- Cools a solid-state relay that switches an oven's heaters, on an upright sheet-metal partition.
- Datum: the middle of the mounting place; u sideways, v up.
- The partition has M4 threads at u -31, v -30 and at u 31, v 30.
- The relay's base is 45 wide, 60 high and 3 thick. It needs a flat seat, and two M4 x 8 screws on the centre line at v ±23.8.
- Heat: 4.55 A at about 1.2 V, or 5.5 W, for hours on end.
- Still air at 45 °C. The relay's base must stay under 100 °C.
- 1,000 a year.

With no fan, surface is what counts. A bare plate of 50 x 80 has 0.008 m² on its two sides; at 6 W/m²K it would run 115 K above the air. Fins are needed, and a sawn 6063 extrusion gives them cheaply.

The seat is a 5 mm plate, 50 wide and 80 long, which takes the relay's screws in tapped holes. Six fins of 2 mm reach 19 behind it, with gaps of 7.6. They stand upright, so warm air rises through them. Together they make about 0.022 m²: 5.5 / (0.022 x 6) = 42 K, or 87 °C at the seat, which a test should confirm.

An even number of fins leaves a gap on the centre line, where the tapped holes come through. The outer two end in 3 mm feet, with one hole in each, at opposite corners. The inner fins stop 3 mm short of the partition.

CAD program (build123d, mm):

```python
"""Heat sink."""

from build123d import *

CLEAR = {3: 3.4, 4: 4.5, 5: 5.5, 6: 6.6, 8: 9}  # clearance holes
SINK_W = 50
SINK_L = 80
SINK_H = 27
SINK_PLATE = 5
SINK_FIN = 2
SINK_FINS = 6
SINK_FOOT = (12, 3)
SINK_SCREWS = [(-31, -30), (31, 30)]
RELAY_SCREWS = (-23.8, 23.8)
X, Y, Z = (1, 0, 0), (0, 1, 0), (0, 0, 1)
CUT, MIDDLE = Mode.SUBTRACT, [(0, 0)]


def prism(sketch, axis, start, end, mode=Mode.ADD):
    plane = {X: Plane.YZ.offset(start), Y: Plane.XZ.offset(-start), Z: Plane.XY.offset(start)}[axis]
    extrude(plane * sketch, amount=end - start, dir=axis, mode=mode)


def rounds(axis, start, end, d, places=MIDDLE, mode=Mode.ADD):
    with BuildSketch() as sketch:
        with Locations(*places):
            Circle(d / 2)
    prism(sketch.sketch, axis, start, end, mode)


def holes(axis, start, end, d, places=MIDDLE):
    rounds(axis, start, end, d, places, CUT)


foot_w, foot_t = SINK_FOOT
with BuildPart() as sink:
    with BuildSketch(Plane.XZ):
        with Locations((0, SINK_H)):
            Rectangle(SINK_W, SINK_PLATE, align=(Align.CENTER, Align.MAX))
            with GridLocations((SINK_W - SINK_FIN) / (SINK_FINS - 1), 0, SINK_FINS, 1):
                Rectangle(SINK_FIN, SINK_H - foot_t, align=(Align.CENTER, Align.MAX))
        with GridLocations(SINK_W + foot_w - SINK_FIN, 0, 2, 1):
            Rectangle(foot_w + SINK_FIN, foot_t, align=(Align.CENTER, Align.MIN))
    extrude(amount=SINK_L / 2, both=True)
    holes(Z, 0, foot_t, CLEAR[4], SINK_SCREWS)
    holes(Z, SINK_H - SINK_PLATE, SINK_H, 4, [(0, y) for y in RELAY_SCREWS])  # tapped M4

result = sink.part
```
